- A sprung caster arm rocks on a hinge. Its free end sits on a coil spring, and this part guides the spring and limits the arm both ways.
- Base: a flat steel plate, which can be welded to.
- The level arm's flat underside is 147 mm above the base. Its hinge is 165 mm to one side of the spring's axis.
- Spring: 100 mm outside, 12 mm wire, standing on the base around the same axis.
- The arm must stop after tipping 3° down toward the base. An M16 x 60 bolt with a 3 mm washer, through the 20 mm thick arm, stops it going above level. The bolt is screwed in until its washer just meets the level arm, and medium-strength thread lock keeps it there.
- Loads: 11 kN down when the arm bottoms; about 1.7 kN up on the bolt.
- Dry indoor floors, with dust and dirt. Quantity: 60 a year.

The spring leaves a 76 mm bore. A round bar of 68 mm fills it with 4 mm of clearance all round, enough to guide the coils without rubbing while the arm tips.

Length does the real work. When the arm tips 3°, the first contact is at the post's far edge, 165 + 34 = 199 mm from the hinge, where the arm has dropped 199 x sin 3° = 10.4 mm. A post 136.5 mm high stands 10.5 mm below the level arm, so it stops the arm at 3°.

The part is sawn from 70 mm S355 round bar, which welds readily to the base, then turned to 68 mm, chamfered at the foot and given one tapped hole. Round a square foot, a 6 mm fillet would run 2 mm under the spring, as the gap is only 4 mm. The foot therefore has a chamfer of 6 mm x 45°, which the weld fills flush with the post's side. The M16 thread is 36 mm deep. The bolt spends 3 + 20 + 10.5 mm on washer, arm and gap, and so has 26.5 mm in the post. The 11 kN load lands on the far edge, 34 mm off the axis, so it bends the post as well as pressing on it: 3 + 12 = 15 MPa at most, far below the steel's yield of about 325 MPa; diameter follows from guiding, not strength.

The part in FreeCAD (millimetres):

```python
"""Spring post."""

import FreeCAD as App
import Part
from FreeCAD import Vector

DOWN = Vector(0, 0, -1)
SPRING_D = 100
SPRING_WIRE = 12
SPRING_POST_H = 136.5
WELD_CHAMFER = 6  # the weld fills it flush, clear of the spring


def drill(shape, start, way, d, depth):
    return shape.cut(Part.makeCylinder(d / 2, depth, start, way))


part = Part.makeCylinder(SPRING_D / 2 - SPRING_WIRE - 4, SPRING_POST_H)
part = part.makeChamfer(WELD_CHAMFER, [e for e in part.Edges if abs(e.CenterOfMass.z) < 0.01])
part = drill(part, Vector(0, 0, SPRING_POST_H), DOWN, 16, 36)

result = part
Part.show(result)
```
